Two pinions 1,690 mm apart must turn together, and only the rear one is driven. Design the link between them, one per machine, 60 a year.

Measure from the midpoint between the pinions. Each pinion shaft ends in a 23.75 mm stub that points inward, from a 25 mm shoulder at 733 mm to its tip at 685 mm. An 8 mm cross hole goes through it at 707 mm, for a slotted spring pin 40 mm long. Bearing rings reach in to 739 mm.

The link passes through 50 mm holes in the frame and is put in endways from outside, before the shafts. It carries 63 N m, with peaks of 110 N m, at about 90 rpm and in both directions. The pinions have a pitch radius of 22 mm and drive racks that should stay within 0.3 mm of each other at the normal load.

Twist matters more than strength here. A 40 x 8 mm steel tube turns 0.29 degrees between the pins at 63 N m (TL/GJ over 1,414 mm). At the 22 mm pitch radius that makes the front racks lag by 0.11 mm. The two shaft ends twist too and add 0.13 mm, so the total stays inside the 0.3 mm allowed.

The size also suits its neighbours. The 24 mm bore slips over the 23.75 mm stubs and needs no machining, provided that the tube is ordered as cold-drawn precision tube: the bore of hot-finished tube varies by more than the 0.25 mm to spare. The 40 mm outside leaves 5 mm all round in the frame's holes, and the pin is exactly as long as the tube is wide.

It is sawn to 1,460 mm, which leaves 3 mm to each shaft shoulder. One 8 mm hole goes right through at each end, 707 mm from the middle, both drilled in one jig so that they line up. At the peak torque the pin presses on the 8 mm wall with about 54 MPa, which S235 takes.

The model, in FreeCAD:

```python
"""Torque tube."""

import FreeCAD as App
import Part
from FreeCAD import Vector


def row(count, pitch):
    return [(k - (count - 1) / 2) * pitch for k in range(count)]


CROSS_Y = 845
PIN_AT = 138
PIN_D = 8
TORQUE_TUBE, TORQUE_TUBE_LENGTH = {"type": "tube", "d": 40, "wall": 8}, 1460


def bar(section, length):
    start = Vector(-length / 2, 0, 0)
    along = Vector(1, 0, 0)
    outer = Part.makeCylinder(section["d"] / 2, length, start, along)
    bore = Part.makeCylinder(section["d"] / 2 - section["wall"], length, start, along)
    return outer.cut(bore)


tube = bar(TORQUE_TUBE, TORQUE_TUBE_LENGTH)
for x in row(2, 2 * (CROSS_Y - PIN_AT)):
    pin_hole = Part.makeCylinder(PIN_D / 2, 2 * TORQUE_TUBE["d"], Vector(x, 0, -TORQUE_TUBE["d"]))
    tube = tube.cut(pin_hole)

result = tube
Part.show(result)
```
